This ring ends a magnetic fluid seal on its vacuum side: it leads the flux of a ring magnet, 41.6 mm outside and 27 mm inside, to a ring of fluid on a turning shaft of 24 h6, and also seals the whole magnet pack in its 42 H7 housing bore with an O-ring of 39 x 1.5. The magnet is bonded to its rear face, and a non-magnetic spacer with a 36 mm bore lies on its front face; 5.5 mm of length is free between them. The fluid needs a radial gap of 0.1 mm, and one atmosphere stands across the seal. We build 80 a year.

Flux has to flow through this piece and crowd together at the shaft, in a vacuum. That calls for a magnetic stainless steel, and 420 is one.

The bore is 24.2 mm, which leaves the 0.1 mm gap, but only over the last 0.5 mm beside the magnet. From there it opens as a cone to 36 mm at the front face, so the field is strongest at that narrow tip and holds the fluid there. The front face then matches the spacer.

The outside is 41.96 mm. Its groove is 2 mm wide with a floor of 39.6 mm, so the 1.5 mm cord has 1.2 mm of height and is squeezed by a fifth. At 5 mm long the ring has room for the groove with a land on both sides. Rim, groove and bore are turned in one chucking, since the small gap depends on their running true.

CAD program (FreeCAD, mm):

```python
"""Front pole ring."""

import FreeCAD as App
import Part
from FreeCAD import Vector

FIT = 0.04  # comes off a spigot
SEAL_BORE = 42
SEAL_LAND = 24
SEAL_GAP = 0.1
FRONT_POLE = 5
POLE_TIP = 0.5
POLE_HEEL_D = 36


def chamfered(profile):
    """A turned profile, rows of (diameter, z) or (diameter, z, chamfer), as points on the XZ plane."""
    rows, points = [Vector(row[0] / 2, 0, row[1]) for row in profile], []
    for k, row in enumerate(profile):
        ways = [(rows[(k + step) % len(rows)] - rows[k]).normalize() * row[2] for step in (-1, 1)] if len(row) > 2 else [Vector()]
        points += [rows[k] + way for way in ways]
    return points


def half_section(profile):
    points = chamfered(profile)
    return Part.Face(Part.makePolygon(points + points[:1]))


def turned(profile):
    return half_section(profile).revolve(Vector(0, 0, 0), Vector(0, 0, 1), 360)


def groove(piece, floor, start, end, mouth):
    """Turns a groove into the piece, between two diameters."""
    return piece.cut(turned([(floor, start), (floor, end), (mouth, end), (mouth, start)]))


POLE_D, POLE_BORE = SEAL_BORE - FIT, SEAL_LAND + 2 * SEAL_GAP
POLE_GROOVE = (39.6, 1.5, 3.5)  # O-ring 39 x 1.5


def pole_outside(long):
    return [(POLE_D, 0, 0.3), (POLE_D, long, 0.3)]


def end_pole_inside(long):
    return [(POLE_BORE, long), (POLE_BORE, long - POLE_TIP), (POLE_HEEL_D, 0)]


pole = turned(pole_outside(FRONT_POLE) + end_pole_inside(FRONT_POLE))
pole = groove(pole, *POLE_GROOVE, SEAL_BORE + 1)

result = pole
Part.show(result)
```
